A lever or actuator outside a vacuum valve has to turn the ball inside. Heights are from the ball's centre.

- Ball: 53 mm, with a slot 8.1 mm wide across its top, floor at 19.5. The slot lies across the pipe when open.
- Lower bearing: 15 mm bore, 29.5 to 33.5, with a 23 mm thrust face underneath.
- Upper bearing: 15 mm bore, 37 to 43.5.
- Between them, an O-ring, 14.5 × 2.65, in a 19 mm gland.
- A 9/16-18 UNF lock nut, 9 mm high, sits at 43.5.
- Couplings fit two flats 9 mm apart, along the pipe when open, and grip 18 mm above the nut.
- Loads: 30 N m and 150 N sideways.
- Internal pressure must never eject it, even without the nut. It enters from the 56 mm cavity.
- Corrosive gas inside. Yearly need: 400.

Torque decides the material. At the flats the section is about 9 × 12.6 mm at the thread root, so 30 N m gives at least 130 MPa of shear. Annealed 316L yields in shear near 100 MPa, so the stem is turned from 316L cold drawn to 500 MPa proof stress.

A 23 mm collar, 2 mm thick, bears up against the lower bearing and cannot pass the 19 mm gland. Below it, a milled tongue 7.9 mm thick reaches down to 20 mm, 0.5 mm clear of the slot floor.

The polished journal is 14.95 mm, for 0.05 mm of play in the bearings. It ends in a short taper that leads the O-ring on. The thread above is smaller than the O-ring's bore, so the ring passes it without being stretched over the crests.

The flats are 22 mm long, of which 21 mm stands above the nut. At 53.7 mm overall, the stem still goes upright into the cavity with its tongue along the pipe.

CAD program (OpenSCAD, mm):

```openscad
// Stem. Its origin is the ball's centre.

$fn = 96;

TOP = 43.5;
EDGE = 0.3;  // broken edges
ROOF = 31;
SLOT_FLOOR = 19.5;
PLAY = 0.05;  // bearings in the gland, and stem in the bearings
STEM_TOP = 73.7;
STEM_THREAD = 14.29;
STEM_CHAMFER = 1;
FLATS = 9;
FLATS_L = 22;
FLATS_R = 1;
BEARING_BORE = 15;
JOURNAL_D = BEARING_BORE - PLAY;
JOURNAL_TOP = TOP - 1.8;  // under the thread's run-out
JOURNAL_LEAD = 0.6;  // the taper leads the O-ring on
COLLAR_D = 23;  // wider than the gland, against blow-out
COLLAR_T = 2;
TONGUE_T = 7.9;
STEM_FOOT = SLOT_FLOOR + 0.5;
THRUST_T = 1.5;
COLLAR_TOP = ROOF - THRUST_T;
TONGUE_L = COLLAR_TOP - COLLAR_T - STEM_FOOT;

module stem_blank() {
    collar = COLLAR_D / 2;
    journal = JOURNAL_D / 2;
    thread = STEM_THREAD / 2;
    c = STEM_CHAMFER;

    rotate_extrude()
        polygon([
            [0, STEM_FOOT], [collar - EDGE, STEM_FOOT], [collar, STEM_FOOT + EDGE], [collar, COLLAR_TOP],
            [journal, COLLAR_TOP], [journal, JOURNAL_TOP - JOURNAL_LEAD], [thread, JOURNAL_TOP],
            [thread, STEM_TOP - c], [thread - c, STEM_TOP], [0, STEM_TOP]
        ]);
}

// Cuts two flats, across apart in x, to a length from the stem's end
module flats_cutter(end, across, length) {
    rotate([90, 0, 0])
        linear_extrude(height = 2 * COLLAR_D, center = true)
            for (side = [-1, 1])
                translate([side * (across + COLLAR_D) / 2, end])
                    offset(r = FLATS_R)
                        square([COLLAR_D - 2 * FLATS_R, 2 * (length - FLATS_R)], center = true);
}

difference() {
    stem_blank();
    rotate([0, 0, 90]) flats_cutter(STEM_TOP, FLATS, FLATS_L);
    flats_cutter(STEM_FOOT, TONGUE_T, TONGUE_L);
}
```
